When a robot's upper arm swings too far back, a rubber sleeve on the arm strikes a pillar on the turret. This part carries the sleeve, and stops the arm itself once the rubber is crushed.

Datum: the machined face on the arm from which the part stands out.
- Seat in the arm: 28 mm bore, 20 mm deep, with an M8 thread, 13.5 mm deep, in the middle of its floor.
- Rubber sleeve: 28 mm bore, 40 mm outside, 28 mm long, glued on and backed over its full length.
- The pillar reaches to 3 mm off the face. Its side is cast with 1.5° of draft and stands 0.65 mm further back there than at the sleeve's end, so it meets the sleeve's end first.
- Blow: 48 kN across the axis, at worst all of it at the sleeve's end.
- Nothing may stand out past the sleeve's end.

The part must be replaceable from outside after a crash. It works in oil mist; 100 are needed a year.

Sleeve and seat set the diameter, so what is left to choose is steel, fixing and where the holes weaken it. The pin is 27.96 mm thick and 48 mm long: 20 mm in the arm and 28 mm under the rubber.

At worst the blow acts at the pin's free end, 28 mm from the arm's face, which makes 1,344 N m there. With a 9 mm hole through the middle the section has 2,120 mm³, so it sees about 630 MPa. Mild steel would bend. Heat-treated 42CrMo4 bar, which yields at 750 MPa in this thickness, bears it, and can be turned as delivered, with no hardening afterwards.

One long M8 screw down the middle holds the pin and comes out from the front. Its head sits in a 15 mm counterbore, 9 mm deep, so nothing stands past the sleeve. The counterbore ends 19 mm from the arm's face, well away from the highest bending. The outer edges have small lead-ins for seat and sleeve.

CAD program (build123d, mm):

```python
"""Stop pin. It lies along z: its free end at z = 88, the arm's face at z = 116, the floor of the seat at z = 136."""

import math
from collections import namedtuple
from build123d import *

PLAN = Plane.XY
Bolts = namedtuple("Bolts", "size length level way grip sink points head washers", defaults=["Screw", None])
Ring = namedtuple("Ring", "bore outer width")
CLEARANCE = {3: 3.4, 4: 4.5, 5: 5.5, 6: 6.6, 8: 9, 10: 11, 12: 13.5, 16: 18}
COUNTERBORE = {3: 6.5, 4: 8, 5: 9.5, 6: 11, 8: 15, 10: 17.5, 12: 20, 16: 34}
LEAD_IN = 0.5
SLIP = 0.04


def grid(us, vs):
    return [(u, v) for u in us for v in vs]


def stepped(start, outside, inside=()):
    """Half section (r, z) of a turned piece from rows of (diameter, level where it ends); outer corners get a lead-in."""
    def flank(rows):
        return [p for (d, z1), z0 in zip(rows, [start, *(z for _, z in rows)]) for p in ((d / 2, z0), (d / 2, z1))]

    corners, section = flank(outside) + flank(inside or [(0, outside[-1][1])])[::-1], []
    for a, b, c in zip(corners[-1:] + corners, corners, corners[1:] + corners[:1]):
        convex = (b[0] - a[0]) * (c[1] - b[1]) > (b[1] - a[1]) * (c[0] - b[0])
        size = min(LEAD_IN, math.dist(a, b) * 0.4, math.dist(b, c) * 0.4)
        section += [tuple(q + (p - q) * size / math.dist(n, b) for p, q in zip(n, b)) for n in (a, c)] if convex and b[0] and size > 0.1 else [b]
    return section


ARM_INNER = 118
BUMPER_SEATS = grid((-40, 40), [160])
BUMPER_FACE = ARM_INNER - 2
BUMPER = Ring(28, 40, 28)
BUMPER_SUNK = 20
BUMPER_BOLT = Bolts(8, 50, BUMPER_FACE + BUMPER_SUNK, -1, 39, 9, BUMPER_SEATS[:1])


def outline(corners):
    """A sketch from corners (u, v, radius)."""
    with BuildSketch() as sketch:
        area = sum(a[0] * b[1] - a[1] * b[0] for a, b in zip(corners, corners[1:] + corners[:1]))
        Polygon(*[c[:2] for c in (corners if area > 0 else corners[::-1])], align=None)
        for u, v, *radius in corners:
            if radius and radius[0]:
                fillet(sketch.vertices().sort_by_distance((u, v, 0))[0], radius[0])
    return sketch.face()


STOP_PIN = stepped(BUMPER_FACE - BUMPER.width, [(BUMPER.bore - SLIP, BUMPER_BOLT.level)],
                   [(COUNTERBORE[BUMPER_BOLT.size], BUMPER_BOLT.level - BUMPER_BOLT.grip), (CLEARANCE[BUMPER_BOLT.size], BUMPER_BOLT.level)])
section = STOP_PIN
plane = PLAN

with BuildPart() as body:
    revolve(plane * (Plane.XZ * outline(section)), Axis(plane.origin, plane.z_dir))

result = body.part
```
